Behind the roll motor of a camera gimbal sits its controller board, with a video transmitter above. One piece is to carry both and shield the board from splashes.

Datum: the roll axis on the motor housing's rear face; x left, y rearward, z up.

- Housing: four M3 holes at (±16, −28) and (±19, 0). Looms arrive on the axis through a 13 mm hole, and 16 mm below it through an 8 mm one.
- Board: 60 × 60 × 1.6 mm, centred at z = −20, with M3 holes at ±26 mm. Two more holes, of 13 and 8 mm, lie in line with the housing's and let the looms through to its rear, where plugs and lead bends need 20 mm.
- Three leads leave downward: 3.4 mm at x = 2.5, and 2 mm at x = −12 and 22.
- Transmitter: 78 × 48 mm, on the front of the plane y = 0, centred at z = 54; M3 at x = ±30, z = 38 and 70. With antennas it weighs 160 g.
- A flat lid closes the rear on 1.5 mm foam.
- 12 a year.

Board and transmitter share the same mounting plane. I therefore let the case's floor, which lies on the motor housing, run on upward as a 3 mm plate, to which the transmitter is screwed from behind. The whole is sintered in PA12, which forms box, posts and plate together.

The box is 66 mm square, with 2 mm walls and floor. Posts hold the board 8 mm off the plane, which clears the heads of the housing's screws and gives the board's own screws their grip. The looms run straight on through the board's two holes. At a depth of 32 mm, 22.4 mm remain behind the board for plugs and bends. A 14 mm wide opening in the floor covers both loom holes.

Four ears outside the walls take the lid's screws. Each has a collar 1 mm high that meets the lid and limits the squeeze of the foam from 1.5 to 1 mm. The leads leave through notches in the lower edge, under the foam, where water drips off instead of running in. The case is shielded from splashes, not sealed.

The model, in CadQuery:

```python
"""Controller case. Behind the roll motor; its floor runs on upward to carry the video transmitter.

The motor housing's rear face, y = 0 in the brief, lies at y = 129 here; x and z are the same.
"""

import cadquery as cq

SIDES = (1, -1)
CLEAR = {2.5: 2.9, 3: 3.4, 4: 4.5, 5: 5.3}
PILOT = {2.5: 2.0, 3: 2.4, 4: 3.2}  # for thread-forming screws in nylon
LID_GAP = 1
LID_COLLAR = 5
LID_EAR = 8
HOLLOW_MOUTH = 13
LEAD_HOLE = (18, 4)
BOARD, BOARD_HOLES, CASE_Z, CASE_Y, CASE_DEPTH = 60, 26, -20, 129, 32  # deep enough for the plugs and the bends of their leads
CASE_OUTLETS = {"loom": (2.5, 3.4), "video": (-12, 2), "receiver": (22, 2)}  # place and diameter: all leads leave downward, under the gasket
CASE_SCREWS = [(i * x, z) for i in SIDES for x, z in ((16, -28), (19, 0))]
SENDER = (78, 18, 48)
SENDER_Z = 54
SENDER_SCREWS = (30, 16)


def both(points):
    """A half outline, followed by its mirror image about the v axis."""
    return [*points, *[(-u, v) for u, v in reversed(points) if u]]


def upright(y):
    """A workplane in (x, z) at the given y, facing -y."""
    return cq.Workplane("XZ", origin=(0, y, 0))


def block(xs, ys, zs, r, axis="Z"):
    """A box between two values on each axis, its edges along the given axis rounded."""
    size = [b - a for a, b in (xs, ys, zs)]
    return (
        cq.Workplane("XY", origin=(xs[0], ys[0], zs[0]))
        .box(*size, centered=False)
        .edges("|" + axis)
        .fillet(r)
    )


def span(size, middle=0):
    return middle - size / 2, middle + size / 2


BOARD_SCREWS = [(i * BOARD_HOLES, CASE_Z + j * BOARD_HOLES) for i in SIDES for j in SIDES]
CASE_W = BOARD + 6
CASE_EARS = [(i * (CASE_W / 2 + 2.5), CASE_Z + j * 20) for i, j in ((1, 1), (-1, 1), (1, -1), (-1, -1))]
SENDER_HOLES = [(i * SENDER_SCREWS[0], SENDER_Z + j * SENDER_SCREWS[1]) for i in SIDES for j in SIDES]

rim = CASE_Y + CASE_DEPTH
case = (
    upright(CASE_Y)
    .polyline(both([(26, 0), (26, 20), (36, 30), (36, SENDER_Z + SENDER[2] / 2 - 2)]))
    .close()
    .extrude(-3)
    .edges("|Y")
    .edges("not <Z")
    .fillet(6)
)
case = (
    case.union(block(span(CASE_W), (CASE_Y, rim), span(CASE_W, CASE_Z), 4, "Y"))
    .union(upright(rim).pushPoints(CASE_EARS).circle(LID_EAR / 2).extrude(12))
    .cut(block(span(CASE_W - 4), (CASE_Y + 2, rim), span(CASE_W - 4, CASE_Z), 2, "Y"))
)
case = (
    case.union(upright(CASE_Y).pushPoints(BOARD_SCREWS).circle(6.5 / 2).extrude(-8))
    .cut(upright(CASE_Y + 8).pushPoints(BOARD_SCREWS).circle(PILOT[3] / 2).extrude(7))
    .union(upright(rim).pushPoints(CASE_EARS).circle(LID_COLLAR / 2).extrude(-LID_GAP))
    .cut(upright(rim + LID_GAP).pushPoints(CASE_EARS).circle(PILOT[3] / 2).extrude(10))
    .cut(upright(CASE_Y).pushPoints(CASE_SCREWS + SENDER_HOLES).circle(CLEAR[3] / 2).extrude(-3))
)
case = case.cut(
    block(span(HOLLOW_MOUTH + 1), (CASE_Y, CASE_Y + 2), (-LEAD_HOLE[0] - 4, HOLLOW_MOUTH / 2 + 0.5), 5, "Y")
)  # way for the looms, which the roll housing covers
for x, d in CASE_OUTLETS.values():
    case = case.cut(block(span(d + 0.2, x), (rim - d - 0.1, rim + d), span(4, CASE_Z - CASE_W / 2 + 1), d / 2))

result = case
```
